Where a drawbar meets a wing dolly, a sheet hood covers the joint. One plate on each side carries the hood and closes the gap to the frame. Datum: the front upper edge of the dolly's front beam; distances in mm back and up.

- Stands on two beams with level tops at height 0: 0 to 120 back, and 500 to 620 back.
- The hood's underside runs from 0 back, 280 up, through 200 back, 440 up, to 480 back, 485 up, with a 450 radius at the middle point.
- The joint's pin axis is 140 back, 125 up, further inside. The 35 mm pin, its 70 × 25 mm keeper (near long edge 11.5 from the axis) and a boring bar must pass through this plate.
- Load: a person standing on the hood, up to 1.5 kN.
- 80 a year, left and right alike.

Hood and beams give most of the outline, so one flat plate can do the job. The upper edge follows the hood's underside, including the large radius, and the whole seam can be welded without packing. The lower edge is straight and runs 580 mm back, which rests it on both beams. From there the rear edge slopes forward to the end of the hood.

For the pin I cut a 130 mm hole round its axis. The keeper's furthest corner lies about 51 mm from that axis, so keeper, screws and tool all pass, and the boring bar does too. Below the hole 60 mm of plate remain.

With 10 mm S355 the 1.5 kN is no concern; the thickness suits welding to the frame. The plate has no bends, so the same piece serves left and right. The laser cuts it, its edges are chamfered by 0.3 mm, and it is painted with the dolly.

CAD program (CadQuery, mm):

```python
"""Head side. x runs back from the front beam's front face, y up from the floor: the beams' tops, height 0 in the brief, lie at y = 635."""

import cadquery as cq

EDGE_BREAK = 0.3
SKIN = 10
DOLLY_TOP = 635
END_DEPTH = 620
DRAWBAR_Z = 760
HEAD_V = 140
HOOD = [(0, 915), (200, 1075), (480, 1120)]
HOOD_R = 450

result = (
    cq.Workplane("XY")
    .polyline([(0, DOLLY_TOP), (END_DEPTH - 40, DOLLY_TOP), HOOD[2], HOOD[1], HOOD[0]])
    .close()
    .moveTo(HEAD_V, DRAWBAR_Z)
    .circle(130 / 2)
    .extrude(SKIN)
    .edges(cq.selectors.NearestToPointSelector((*HOOD[1], SKIN / 2)))
    .fillet(HOOD_R)
    .faces("|Z")
    .edges()
    .chamfer(EDGE_BREAK)
)
```
